Between the cylinder of a small gripper and the gear housing above it sits a closure that the piston's stem runs through. Heights are from the cylinder's top face.
- Cylinder: 21.6 bore at the mouth. Air enters through a 0.5 hole in its wall at -3.6 and must stay free. A 20 x 1 O-ring seals here.
- Stem: Ø10.88, sealed by an 11 x 1.5 O-ring.
- The piston, Ø20.9, must stop softly with its top at -4.6, under 226 N.
- Housing: seat 25.2 x 26.6 with R5 corners, 1.8 deep; this part centres it.
- Rack on the stem: 18.4 x 7.35, underside from 2.2 to 9.2. It must not turn. Pinions Ø20 x 4.8 mesh on both sides, with axes at x ±17.6, height 13.
- 8 bar, 5 to 60 °C; 1,000 a year.

Sealing, guiding, cushioning and squaring all happen around one axis, so I make one piece do them. Acetal slides well on the stem and is soft enough for a stop, with no separate bush or bumper.

Plug, bore and both grooves are turned in one chucking; flange and fork are milled afterwards. The plug ends at -3.3, just above the air hole. Only a Ø15 buffer goes on down to -4.6, which leaves a ring of space for the air. The buffer sees about 226 / 71 = 3.2 MPa.

The 1.8 flange fills the housing's seat with 0.1 of play. Above it a Ø16 fork, 13 high, has a 7.5 slot. It still holds 3.5 mm of the rack at the top of the stroke, and its cheeks stand clear of the pinions. The slot's mouth is flared for assembly.

The model, in build123d:

```python
"""Gland."""

from build123d import *

LEAD_IN = 0.3
BORE_D = 21
GROOVE_W = 2
GROOVE_DEPTH = 1.3
PLAY = 0.12  # off each sliding diameter; the anodising takes up 0.05 of it
RAMP = 0.3
RELIEF_D = BORE_D + 2 * RAMP
CHAMBER_W = 26.6
CHAMBER_R = 5
GLAND_SEAT_L = 25.2
STEM_D = 11
FLANGE_T, FLANGE_PLAY = 1.8, 0.1
PLUG_H, PLUG_PLAY, BUFFER_D, BUFFER_H = 3.3, 0.08, 15, 4.6
BODY_RING_D = 20
BODY_RING_H = -1.55
BODY_GROOVE_W = 1.3
STEM_RING_H = -2
FORK_D, FORK_H, FORK_W = 16, 13, 7.5
ON_FLOOR = (Align.CENTER, Align.CENTER, Align.MIN)


def both_sides(half):
    return [*half, *[(-x, z) for x, z in reversed(half)]]


def half_section(points):
    """A sketch of (radius, height) points, to be revolved about Z."""
    with BuildSketch(Plane.XZ) as section:
        with BuildLine():
            Polyline(*points, close=True)
        make_face()
    return section.sketch


plug, stem, root = (RELIEF_D - PLUG_PLAY) / 2, STEM_D / 2, (STEM_D - PLAY) / 2 + GROOVE_DEPTH
low, high = STEM_RING_H - GROOVE_W / 2, STEM_RING_H + GROOVE_W / 2
below, above = BODY_RING_H - BODY_GROOVE_W / 2, BODY_RING_H + BODY_GROOVE_W / 2
with BuildPart() as gland:
    with BuildSketch():
        RectangleRounded(GLAND_SEAT_L - FLANGE_PLAY, CHAMBER_W - FLANGE_PLAY, CHAMBER_R)
    extrude(amount=FLANGE_T)

    # Plug with the body seal's groove and the buffer that the piston stops on; fork
    outside = [(0, -BUFFER_H), (BUFFER_D / 2, -BUFFER_H), (BUFFER_D / 2, -PLUG_H), (plug - LEAD_IN, -PLUG_H), (plug, LEAD_IN - PLUG_H),
               (plug, below), (BODY_RING_D / 2, below), (BODY_RING_D / 2, above), (plug, above), (plug, 0), (0, 0)]
    revolve(half_section(outside), Axis.Z)
    Cylinder(FORK_D / 2, FORK_H, align=ON_FLOOR)
    with BuildSketch(Plane.YZ):
        Polygon(*both_sides([(FORK_W / 2, FLANGE_T), (FORK_W / 2, FORK_H - LEAD_IN), (FORK_W / 2 + LEAD_IN, FORK_H)]), align=None)
    extrude(amount=FORK_D, both=True, mode=Mode.SUBTRACT)

    # Stem bore with its seal groove
    inside = [(0, -BUFFER_H), (stem + LEAD_IN, -BUFFER_H), (stem, LEAD_IN - BUFFER_H), (stem, low), (root, low), (root, high), (stem, high),
              (stem, FORK_H), (0, FORK_H)]
    revolve(half_section(inside), Axis.Z, mode=Mode.SUBTRACT)

result = gland.part
```
